On a glazed instrument dial the pointer is clamped to the end of its arbor by one small visible fitting. The pointer has to be set to zero first and must then stay there.

Measured from the arbor's end face:
- The arbor is 5 mm thick, with an M2.5 thread 4.3 mm deep.
- The pointer lies on that face. It is 0.5 mm thick, with a 2.6 mm hole and a round hub of 6 mm.
- The glass is 5 mm above the face and must not be touched.
- The fitting is the centre of the dial, so it should cover the pointer's hub and look like a finished part of a nineteenth-century instrument.
- The only load is the inertia of a thin steel pointer.
- 200 a year.

I make a solid brass button with its own threaded stud, so no screw slot shows in the middle of the dial. The head is 7 mm across, which hides the 6 mm hub, and 2.5 high, which leaves 2 mm below the glass. Its upper edge is rounded by 0.6 and the whole is polished.

The stud is 4 mm long. With 0.5 mm in the pointer it enters the arbor by 3.5, short of the 4.3 mm thread, so the head clamps before the stud bottoms. Next to the head, 1.5 mm is relieved to 1.9 mm diameter, because a die cannot cut up to a shoulder. The remaining 2.5 mm of M2.5 is plenty for a pointer.

C360 is right for such a small turned thread. The stud is cut first; the head is then rounded in soft jaws, which don't mark it.

CAD program (OpenSCAD, mm):

```openscad
// Pointer cap. z = 0 is the head's underside, which lies on the pointer, 0.5 mm above the arbor's end face.

$fn = 96;

CAP_D = 7;
CAP_H = 2.5;
CAP_THREAD = 2.5;
CAP_STUD = 4;
CAP_RELIEF = 1.5;
CAP_RELIEF_D = 1.9;
CAP_FILLET = 0.6;
CAP_CHAMFER = 0.3;

rotate_extrude()
    polygon(concat(
        [
            [0, -CAP_STUD],
            [CAP_THREAD / 2 - CAP_CHAMFER, -CAP_STUD],
            [CAP_THREAD / 2, -CAP_STUD + CAP_CHAMFER],
            [CAP_THREAD / 2, -CAP_RELIEF],
            [CAP_RELIEF_D / 2, -CAP_RELIEF],
            [CAP_RELIEF_D / 2, 0],
            [CAP_D / 2, 0]
        ],
        [
            for (a = [0 : 5 : 90]) [
                CAP_D / 2 - CAP_FILLET + CAP_FILLET * cos(a),
                CAP_H - CAP_FILLET + CAP_FILLET * sin(a)
            ]
        ],
        [[0, CAP_H]]
    ));
```
